This is the front half of the cover on a robot's left upper arm. The arm lifts sideways by 0 to 100° at the shoulder.

Datum: the shoulder's roll axis along y. x to the body, y forward, z up, parting plane y 0.

- Fork leg: y 26 to 29, with 5 mm holes at x 0, z −20 and −54.
- Two loose 3 mm dowels at x ±7.5, z 0 end at y 35.5 and must not creep out.
- Fixed shoulder cover: a ball of radius 43 between y ±25, with a neck of radius 33 along +x.
- Hard shoulder disc at the neck's far end: at y 0 its face below the neck is an arc of radius 84.4 about x 143.1, z −38.5. Hard edges stay 25 mm from it too.
- Hard edges stay 25 mm below the neck (ISO 13854). A separate soft lip fills the space beyond x 30, above z −58.
- Servo leads reach 32.5 mm from the z axis.
- Elbow cover, radius 37.5, starts at z −123 and twists ±90°.
- Rear half: 2.9 mm screws at x ±28, z −95; sleeves end at y 8.
- 1,000 a year.

Three things shape this cover: the shoulder ball it swings round, the finger gap under the neck, and the fork it must sit on accurately. It is injection moulded in PC-ABS with a 2.4 mm wall.

Its upper end is an ear of radius 43, which completes the ball with a 0.8 mm seam. Below, a sleeve of about 41 mm radius clears the leads by 6 mm and ends at z −121.5, 1.5 mm from the elbow's cover.

On the body side the wall is cut away beyond x 30 down to z −79. The neck's underside is at −33, so the hard edge is 46 mm away, and the soft lip goes in the window.

The shoulder disc sets that depth. With the arm down, the window's lower edge, at x 41, is √(102.1² + 40.5²) − 84.4 = 25.4 mm from it. A window down to z −58 would be 25 mm below the neck but only 20 mm from the disc, 5 mm short of the finger gap. The designers of the soft lip and the rear half are asked to take the lip and the rear half's window 21 mm further down, to z −79 as well; until then the rear half's edge has only the 20 mm, and the lip leaves the bottom of this half's window open.

Two cored pegs of 4.8 mm fit the fork's holes and line the cover up. Two small posts end 0.3 mm in front of the dowels and keep them in. Two bosses take the rear half's screws, and a 1.5 mm lip locates the seam.

The model, in CadQuery:

```python
"""Left upper arm front cover."""

from math import cos, radians, sin, tan
import cadquery as cq

COVER = 2.4  # wall of the small covers
COVER_LAP, LAP_PLAY = 1.5, 0.24  # stepped joint between two half shells
DRAFT = 1
INSERT_L = 6
FAR = 700
HORN_PCD = 15
FORK_DOWEL, FORK_SEAT, FORK_DOWEL_FLOAT = (3, 14), 4.5, 0.3
BALL_R = 43
BALL_SLICE = 25
NECK_R = 33
SEAM = 0.8
TWIST_Z = -122
UPPER_ARM_R = 41
BRACKET = 3
SHOULDER_FORK = (26, 66, -46, 28, (-20, -54))  # half gap, drop, cover screws, width, cover pegs
PEG_HOLE = 5
PEG_PLAY = 0.2
LIP_X = -30
LIP_H = 46  # keeps the window's hard lower edge a finger's 25 from the shoulder disc (ISO 13854)
JOIN_Y = 8  # where the bosses of two half covers meet
SPIN = cq.Plane(origin=(0, 0, 0), xDir=(0, -1, 0), normal=(-1, 0, 0))  # radius and height of a body of revolution
BOSS_PILOT, BOSS_OUTSIDE = 2.3, 6
COVER_JOINS = [(-28, -95), (28, -95)]  # screws that join the halves (x, z)


def polar(r, angle):
    return r * cos(radians(angle)), r * sin(radians(angle))


def spun(*points):
    return cq.Workplane(SPIN).polyline(points).close().revolve(360, (0, 0), (0, 1))


def slab(low, high):
    """Everything between two heights in y."""
    return cq.Workplane("XY").box(2 * FAR, high - low, 2 * FAR).translate((0, (low + high) / 2, 0))


def ball(r):
    return cq.Workplane(SPIN).moveTo(0, -r).threePointArc((r, 0), (0, r)).close().revolve(360, (0, 0), (0, 1))


def rod(d, length, draft=0):
    """A round along z, d across at its start, that widens by its draft."""
    return spun((0, 0), (d / 2, 0), (d / 2 + length * tan(radians(draft)), length), (0, length))


def along_y(tool, x, z, y):
    return tool.rotate((0, 0, 0), (1, 0, 0), -90).translate((x, y, z))


def upper_arm_body(inset):
    r = UPPER_ARM_R - inset
    sleeve = (
        cq.Workplane(SPIN)
        .moveTo(0, -12 - inset)
        .lineTo(30 - inset / 2, -18 - inset)
        .lineTo(r - 3, -22 - inset * 0.8)
        .spline([(r - 0.8, -50), (r, -85), (r - 0.6, TWIST_Z - 6)], includeCurrent=True)
        .lineTo(0, TWIST_Z - 10)
        .close()
        .revolve(360, (0, 0), (0, 1))
    )
    return ball(BALL_R - inset).union(sleeve)


def half_shell():
    """The half of the hollow body on +y, with the lip of the stepped joint."""
    shell = upper_arm_body(0).intersect(slab(-COVER_LAP, FAR)).cut(upper_arm_body(COVER))
    return shell.cut(slab(-FAR, 0.02).cut(upper_arm_body(COVER / 2 + LAP_PLAY / 2)))


def above_seam(low, r, bevel=20):
    """What lies above a seam, whose edge is bevelled outward."""
    rise = 6 * tan(radians(bevel))
    return spun((0, low - rise), (r - 6, low - rise), (r + 6, low + rise), (r + 6, 100), (0, 100))


def neck_room():
    neck = (
        cq.Workplane(cq.Plane(origin=(-60, 0, 0), xDir=(0, -1, 0), normal=(1, 0, 0)))
        .circle(NECK_R + SEAM)
        .extrude(40)
    )
    return neck.cut(ball(BALL_R + SEAM).intersect(slab(BALL_SLICE + SEAM, FAR)))


def ball_room():
    """What the shoulder's slice and neck take out of the upper arm."""
    r = BALL_R + SEAM
    lip = polar(r, -38)
    room = (
        cq.Workplane(SPIN)
        .moveTo(0, -r)
        .threePointArc(polar(r, -65), lip)
        .lineTo(55, lip[1] - 4)
        .lineTo(55, 60)
        .lineTo(0, 60)
        .close()
        .revolve(360, (0, 0), (0, 1))
        .intersect(slab(-BALL_SLICE - SEAM, BALL_SLICE + SEAM))
    )
    return room.union(neck_room())


def lip_room():
    """What the soft lip takes of the upper arm; its edges have draft."""
    low, top, lean = -NECK_R - LIP_H, -18, 50 * tan(radians(DRAFT))
    window = cq.Workplane("XZ", origin=(-60, -5, low)).rect(LIP_X + 60, top - low, centered=False).val()
    side = cq.Face.makeFromWires(window)
    side = side.fillet2D(4, side.Vertices())
    return cq.Workplane(obj=cq.Solid.extrudeLinear(side, cq.Vector(lean, 50, -lean)))


# Its ear closes the ball on one side.
cover = (
    half_shell()
    .intersect(above_seam(TWIST_Z + 0.5, UPPER_ARM_R - 1.5))
    .cut(ball_room())
    .cut(lip_room())
)
within = upper_arm_body(0.7)

# Cored bosses for thread-forming screws, up to the wall
pilot_r = BOSS_PILOT / 2
hole = spun(
    (0, -1),
    (pilot_r, -1),
    (pilot_r, INSERT_L),
    (pilot_r - 60 * tan(radians(0.6)), INSERT_L + 60),
    (0, INSERT_L + 60),
)
boss = rod(BOSS_OUTSIDE, 64, 0.6).cut(hole)
for x, z in COVER_JOINS:
    cover = cover.union(along_y(boss, x, z, JOIN_Y).intersect(within))

# Two cored pegs line a cover up in its leg of the fork
gap, r = SHOULDER_FORK[0], (PEG_HOLE - PEG_PLAY) / 2
peg = spun(
    (1.3, 0.3),
    (r - 0.4, 0.3),
    (r, 0.7),
    (r + 0.03, BRACKET + 0.3),
    (3.1, BRACKET + 0.3),
    (3.3, 20),
    (1.1, 20),
)
for z in SHOULDER_FORK[4]:
    cover = cover.union(along_y(peg, 0, z, gap).intersect(within))

dowel_stop = rod(2.4, 10, DRAFT)
for x in (HORN_PCD / 2, -HORN_PCD / 2):
    stop = along_y(dowel_stop, x, 0, gap - FORK_SEAT + FORK_DOWEL[1] + FORK_DOWEL_FLOAT)
    cover = cover.union(stop.intersect(within))

result = cover.mirror("YZ")
```
